- One of a facing pair that hangs a swinging sounder stem under a boat.
- Datum: the stem's pivot, on its middle plane. The flat keel is 20 mm above.
- The lug's inner face lies 10.5 mm from the middle plane, against a 24 mm friction washer. An M8 bolt passes through, and a 16 mm disc spring presses on the outer face with 900 N.
- Two M5 screws enter the keel 27 mm from the middle plane, 20 mm ahead and 20 mm aft.
- A 4 mm nylon stop screw crosses 15 mm ahead of the pivot and 20 mm below.
- The stem's shoulders sweep past 35 mm from the pivot.
- Worst load: 90 N on the transducer, 235 mm down, gives 21 N·m for the pair.
- Fresh water and gravel. 120 a year.

With two facing lugs per boat, the cheapest answer is one shape that fits either side. I laser-cut it from 4 mm 5052 and bend one foot outward.

A stop hole is needed only ahead of the pivot. I drill one on each side, 15 mm out and 20 mm down, so the same part can face port or starboard. The holes are 4.1 mm for the nylon screw and 8.2 mm for the pivot.

The foot is 56 mm long and reaches 26 mm from the inner face, with two 5.5 mm holes 40 mm apart. It lies 20 mm above the pivot, so there the 90 N has a lever of 255 mm and gives 23 N·m for the pair. Half of that over the pitch puts about 287 N on a screw.

The web narrows downward and ends in 7 mm rounds about the stop holes. Its furthest lower point is 33 mm from the pivot, 2 mm inside the stem's shoulders. All holes are drilled after bending, so they keep their place relative to the foot.

The part in build123d (millimetres):

```python
"""Stem lug. About the stem's pivot; one shape serves both sides.

z = 0 is the lug's inner face, 10.5 mm from the stem's middle plane; z runs outboard and y up.
"""

from build123d import *

kick_drop = 20
tongue_t = 18
tongue_w = 26
kick_bore = 8.2
kick_washer = (8.4, 24, 1.5)
shear_screw_at = (-tongue_w / 2 - 2, 20)  # ahead of the tongue, below the pivot: the plumb stop, which shears at about 90 N on the transducer going astern
lug_t, lug_l, lug_foot, lug_screw_x, lug_screw_pitch = 4, 56, 26, 27, 40
lug_x = tongue_t / 2 + kick_washer[2]
clear = {3: 3.4, 4: 4.5, 5: 5.5, 6: 6.6, 8: 9}


def flange(start, end, t, height):
    """A flange bent up at one thickness' radius, to the right of the line where the flat ends."""
    start, run = Vector(start), Vector(end) - Vector(start)
    with BuildPart(mode=Mode.PRIVATE) as bent:
        with BuildSketch(Plane(start, x_dir=run.cross(Vector(0, 0, 1)), z_dir=-run)):
            with BuildLine():
                RadiusArc((0, 0), (2 * t, 2 * t), -2 * t)
                Polyline((2 * t, 2 * t), (2 * t, height), (t, height), (t, 2 * t))
                RadiusArc((t, 2 * t), (0, t), t)
                Line((0, t), (0, 0))
            make_face()
        extrude(amount=-run.length)
    return bent.part


def facing(at, way, x_dir=None):
    return Location(Plane(at, x_dir=x_dir, z_dir=way))


lug_flat = kick_drop - 2 * lug_t
lug_bend = ((lug_l / 2, lug_flat), (-lug_l / 2, lug_flat), lug_foot)
lug_stops = [(way * shear_screw_at[0], -shear_screw_at[1]) for way in (1, -1)]
lug_holes = [(Pos(0, 0, lug_t), kick_bore), *((Pos(*p, lug_t), 4.1) for p in lug_stops),
             *((facing((way * lug_screw_pitch / 2, kick_drop, lug_screw_x - lug_x), (0, 1, 0)), clear[5]) for way in (1, -1))]


def lug_web():
    half, low = lug_stops[1][0] + 7, lug_stops[1][1] - 7
    with BuildSketch() as web:
        Polygon((-half, low), (half, low), (lug_l / 2, 0), *lug_bend[:2], (-lug_l / 2, 0), align=None)
        fillet(web.vertices().group_by(Axis.Y)[0], 7)
    return web.sketch


with BuildPart() as lug:
    extrude(lug_web(), lug_t, dir=(0, 0, 1))
    add(flange(*lug_bend[:2], lug_t, lug_foot))
    for place, d in lug_holes:
        with Locations(place):
            Hole(d / 2, lug_t + 1)

result = lug.part
```
